Feet and roots must be kept from a robotic mower's spinning blades, while grass still reaches them. Heights count down from the flat underside of the motor's cup, and radii from the spindle. The blades sweep 105 mm radius at 32 mm down. Their disc is 90 mm in radius, its top 20 mm down, with an upright ring of 22.6 to 24.8 mm radius that reaches up to 8 mm. A seal housing of 14.1 mm radius hangs from the cup. At 21 mm radius sit four motor screw heads, 8 mm wide, at 45 degrees to the line of travel, and midway between them four holes for 3.5 mm screws. A rubber flange at 27 to 35 mm radius must be clamped against the cup. The casters sweep to within 124 mm. A root hit at 0.36 m/s may give 160 N at the lower edge. The yearly need is 20,000.

A bell covers the disc, with a skirt that ends 38 mm down, 6 mm below the blades. It is moulded in PA6-GF30, since stiffness decides: the skirt's inside runs less than 5 mm from the blade tips.

The sides are closed. At front and rear, 15 gaps each, 8 mm wide at the bottom, let grass in. The teeth between them are under 6 mm wide there and would bend into the blades, so each has a fin outside, 7 mm proud and 2.4 mm thick. The fins reach 119.5 mm radius, clear of the casters. Sixteen ribs, 10 mm deep, carry a hit from the skirt to the middle. An estimated 4 mm of bend at 160 N leaves little room and must be tested.

A ring inside, 27 mm in radius, overlaps the disc's ring by 8 mm and keeps clippings from the seal. The flat top clamps the rubber flange. Holes of 8.4 mm fit over the motor's screw heads and set the shield's angle. They fit a quarter turn off as well, so the fitter must see that the gaps face front and rear.

CAD program (CadQuery, mm):

```python
"""Shield. The spindle is the z axis and the front lies toward -y. z counts up from the lawn, with the cup's flat underside at z = 72."""

import math
import cadquery as cq

THIN = 2.5
INNER_BLEND = 1.2
CLEAR = 3.9
CUT_Z = 40
DISC_R = 90
CUTTER_PCD = 42
SHIELD_R, SHIELD_Z, GUARD_Z = 112.5, 72, CUT_Z - 6  # the skirt ends under the blades
COMB_GAPS, COMB_PITCH, COMB_GAP, COMB_Z = 15, 7, 8, 52  # the gaps that let the grass in, at front and rear; their pitch is in degrees
COMB_FIN, SHIELD_RIBS, SHIELD_RIB_H = (7, 2.4), 16, 10  # how proud and thick the fin on each tooth is: fins and ribs keep a struck tooth out of the blades


def lean(height, angle):
    return abs(height) * math.tan(math.radians(angle))


def turned(profile):
    """The solid of an (r, z) profile, about the spindle."""
    return cq.Workplane("XZ").polyline(profile).close().revolve(360, (0, 0, 0), (0, 1, 0))


def rib(r0, r1, z0, z1, thick=2.0, angle=0.6):
    """A straight rib along +x that thins from z0 toward z1."""
    s = lean(z1 - z0, angle)
    return (
        cq.Workplane("XY", origin=((r0 + r1) / 2, 0, z0))
        .rect(r1 - r0, thick)
        .workplane(offset=z1 - z0)
        .rect(r1 - r0 - 2 * s, thick - 2 * s)
        .loft(ruled=True)
    )


def around(body, turns):
    """Copies of a body, turned about the spindle."""
    return cq.Workplane("XY").newObject([body.rotate((0, 0, 0), (0, 0, 1), turn).val() for turn in turns])


def shield_line(wall):
    return [(SHIELD_R - 14 - 0.4 * wall, SHIELD_Z - wall), (SHIELD_R - 1 - wall, 57 - 0.4 * wall), (SHIELD_R - wall, GUARD_Z)]


def comb_turns(count):
    return [middle + COMB_PITCH * (k - (count - 1) / 2) for middle in (90, 270) for k in range(count)]


def comb_fin():
    """It runs up the outside of a tooth and over the shoulder."""
    (top, _), (_, shoulder), _ = shield_line(0)
    proud, thick = COMB_FIN
    side_view = [*shield_line(1)[::-1], (top + 2, SHIELD_Z - 2), (SHIELD_R + proud - 1, shoulder), (SHIELD_R + proud, GUARD_Z)]
    return rib(DISC_R, SHIELD_R + 2 * proud, GUARD_Z, SHIELD_Z, thick).intersect(turned(side_view))


under_side = SHIELD_Z - THIN


def is_rib_root(edge):
    middle = edge.positionAt(0.5)
    return abs(middle.z - under_side) < 0.01 and 20 < math.hypot(middle.x, middle.y) < DISC_R + 1


room = turned([(0, SHIELD_Z - 1), *shield_line(1), (0, GUARD_Z)])
shield_rib = rib(28, SHIELD_R, under_side + 1, under_side - SHIELD_RIB_H).intersect(room)
rib_turns = [(k + 0.5) * 360 / SHIELD_RIBS for k in range(SHIELD_RIBS)]
comb_gap = rib(SHIELD_R - 8, SHIELD_R + 2, GUARD_Z - 1, COMB_Z, COMB_GAP, 3)

shield = (
    turned([(14.4, SHIELD_Z), *shield_line(0), *shield_line(THIN)[::-1], (29.2, under_side), (29, 56), (27.2, 56), (27, under_side), (14.4, under_side)])  # with the labyrinth's outer ring
    .edges("%CIRCLE")
    .filter(lambda e: e.radius() > DISC_R and e.Center().z > COMB_Z)
    .fillet(2 * THIN)
)
shield = shield.union(around(shield_rib, rib_turns)).edges().filter(is_rib_root).fillet(INNER_BLEND)
shield = shield.cut(around(comb_gap, comb_turns(COMB_GAPS)))
shield = shield.union(around(comb_fin(), comb_turns(COMB_GAPS - 1)))
# The heads of the motor's screws clock it
shield = (
    shield.faces(">Z")
    .workplane(origin=(0, 0, SHIELD_Z))
    .polarArray(CUTTER_PCD / 2, 45, 360, 4)
    .hole(8.4)
    .faces(">Z")
    .workplane(origin=(0, 0, SHIELD_Z))
    .polarArray(CUTTER_PCD / 2, 0, 360, 4)
    .hole(CLEAR)
)

result = shield
```
